Motion-capture cameras follow laboratory robots by small reflective domes on their decks.

- The cameras need a round, retro-reflective outline 20 to 25 mm across, seen from above and from the side.
- It stands on a flat deck, either 2.1 mm plastic or 1.5 mm sheet metal, over a 3.4 mm hole.
- It is fixed from below, and nothing may interrupt the visible surface.
- It carries no load beyond handling, indoors.
- Each set of robots has four, so 20 are made a year.

A ball looks the same from every side, so the marker is a 23 mm sphere, cut off flat just above its lowest point. Its centre stands 10.5 mm over the deck. A plain half ball would show a low camera only half the outline; this one shows nearly all of it.

The cut leaves a foot 9.4 mm across, which covers the 3.4 mm hole and stands without rocking. A 2.3 mm pilot hole, 10 mm deep with a lead-in, takes a 2.9 × 9.5 mm tapping screw from below. The screw bites 7.4 mm through the plastic deck and 8 mm through the sheet, so one length serves both, and the dome stays unbroken.

It is sintered from PA12, then tumbled so that the retro-reflective paint lies evenly. Turned balls would work too, but 20 small pieces fit easily into a powder build with other parts.

The part in CadQuery (millimetres):

```python
"""Marker."""

import cadquery as cq

PILOT_29 = 2.3
PILOT_DEPTH = 10
LEAD = 0.3
MARKER_D, MARKER_RISE = 23, 10.5

# ball with a flat foot at z = 0
below = cq.Workplane("XY").rect(MARKER_D, MARKER_D).extrude(-MARKER_D)
marker = (
    cq.Workplane("XY", origin=(0, 0, MARKER_RISE))
    .sphere(MARKER_D / 2)
    .cut(below)
)

# A hole with a lead-in at its first end.
marker = (
    marker.faces("<Z").workplane()
    .hole(PILOT_29, PILOT_DEPTH)
    .faces("<Z").edges(cq.selectors.RadiusNthSelector(0))
    .chamfer(LEAD)
)

result = marker
```
